Design the part that takes a robot joint's torque from its gear to the next link; 2,000 a year. z = 0 is the joint housing's end, positive into the joint, where the bore is 142 mm.

- Gear: ring of 110 mm outside diameter, face at z = 12, twelve M5 threads on a 100 mm circle from 0°.
- Next link: 136 mm bore from z = -1.2 to -12.7, with 24 radial M4 screws at z = -6.95, every 15° from 7.5°.
- Motor shaft's front bearing, 30 x 42 x 7, from z = 5 to 12; a spring washer needs 1 mm below it. Then a 30 x 37 x 4 grease seal. The shaft ends at z = 0.
- A 17 mm cable tube with a 14.4 mm bore is fixed on the axis, its foot at z = -6.

Worst load: 420 N m of torque with as much bending.

All the fits are round and share one axis, so the flange is turned, then drilled.

Torque asks 420 / 0.05 / 12 = 700 N of friction at each M5 screw. That needs about 7 kN of preload, or some 210 MPa under a head: close to the limit of 6061, comfortable for 7075-T6. At the link, torque and bending together put about 580 N on the worst M4 screw. The spigot is 8 mm thick there, two diameters of thread.

The web under the gear's face is 9 mm thick and thins to 3 mm where it meets the spigot. It is dished on the link's side, so that the M5 heads sit inside and weight is saved. A 2 mm lip centres the flange on the gear's ring.

The middle hub steps down from bearing and washer to seal and cable tube, so that all of them enter from the gear's side. A last lip with a 14.4 mm rounded mouth stops the tube and spares the wires. The bearing's seat is 0.02 mm over size, so it can slide under its spring.

The model, in FreeCAD:

```python
"""Shoulder output flange."""

import math
import FreeCAD as App
import Part
from FreeCAD import Vector

CLEAR = {3: 3.4, 4: 4.5, 5: 5.5, 6: 6.6, 8: 9}  # ISO 273 medium
PLAY = 0.04
SEAM_GAP = 1.2
SPIGOT_WALL, SPIGOT_PLAY = 8, 0.12
FLANGE_HEIGHT, FLANGE_LIP, FLANGE_STEP, DISH_FLOOR, HUB_END = 12, 2, 6, 3, -8  # output flange, inward from the seam
BEARING_WIDTH = 7
SEAL_WIDTH = 4
PRELOAD_GAP = 1
TUBE_STOP = 2

# Shoulder seam: a spigot in a port, held by radial screws under a rubber flat ring
spigot, band, seam_thread = 136, 11.5, 4
seam_screws = 24  # 580 N a screw when the brake slips; its friction holds 750
depth = SEAM_GAP + band
bore = spigot - 2 * SPIGOT_WALL

# Diameters of what sits on the rotor shaft
bearing, front_seal, tube, tube_bore = 42, 37, 17, 14.4

# Strain wave gear, size 32
gear_thread, gear_screws, spline, spline_circle = 5, 12, 110, 100

WASHER_Z = FLANGE_HEIGHT - BEARING_WIDTH - PRELOAD_GAP
FRONT_SEAL_Z = WASHER_Z - SEAL_WIDTH - 0.5
flange_hub = bearing + 4


def half_section(corners):
    """A turned half section, from square corners (diameter, z) and (diameter, z, chamfer); a negative chamfer is a radius."""
    spots = [Vector(c[0] / 2, 0, c[1]) for c in corners]
    pieces = []
    for k, (corner, spot) in enumerate(zip(corners, spots)):
        if len(corner) == 2:
            pieces.append((spot, spot, None))
            continue
        size = abs(corner[2])
        back = (spots[k - 1] - spot).normalize()
        on = (spots[(k + 1) % len(spots)] - spot).normalize()
        start, end = spot + back * size, spot + on * size
        if corner[2] < 0:
            middle = spot + (back + on) * (size * (1 - math.sqrt(0.5)))
            pieces.append((start, end, Part.Arc(start, middle, end)))
        else:
            pieces.append((start, end, Part.LineSegment(start, end)))
    edges = []
    for k, (start, end, curve) in enumerate(pieces):
        edges.append(Part.LineSegment(pieces[k - 1][1], start).toShape())
        if curve:
            edges.append(curve.toShape())
    return Part.Face(Part.Wire(edges))


def polar(shape, angles):
    return [shape.rotated(Vector(0, 0, 0), Vector(0, 0, 1), a) for a in angles]


def even(count, start=0.5):
    return [360 * (k + start) / count for k in range(count)]


section = half_section([
    (tube_bore, HUB_END, -1.5),
    (flange_hub, HUB_END),
    (flange_hub, DISH_FLOOR),
    (bore, DISH_FLOOR),
    (bore, -depth),
    (spigot - SPIGOT_PLAY, -depth, 0.5),
    (spigot - SPIGOT_PLAY, FLANGE_STEP, 0.5),
    (spline + 6, FLANGE_STEP, -1),
    (spline + 6, FLANGE_HEIGHT + FLANGE_LIP, 0.5),
    (spline, FLANGE_HEIGHT + FLANGE_LIP, 0.4),
    (spline, FLANGE_HEIGHT),
    (bearing + PLAY / 2, FLANGE_HEIGHT, 0.4),
    (bearing + PLAY / 2, WASHER_Z),
    (front_seal, WASHER_Z, 0.4),
    (front_seal, FRONT_SEAL_Z),
    (tube, FRONT_SEAL_Z, 0.4),
    (tube, HUB_END + TUBE_STOP),
    (tube_bore, HUB_END + TUBE_STOP),
])
flange = section.revolve(Vector(0, 0, 0), Vector(0, 0, 1), 360)

# gear screws
through = Part.makeCylinder(CLEAR[gear_thread] / 2, FLANGE_HEIGHT - DISH_FLOOR + 0.4,
                            Vector(spline_circle / 2, 0, DISH_FLOOR - 0.2))

# seam threads
thread = Part.makeCylinder(seam_thread / 2, SPIGOT_WALL + 0.5,
                           Vector(spigot / 2 + 0.2, 0, -SEAM_GAP - band / 2), Vector(-1, 0, 0))

flange = flange.cut(polar(through, even(gear_screws, 0)) + polar(thread, even(seam_screws)))

result = flange
Part.show(result)
```
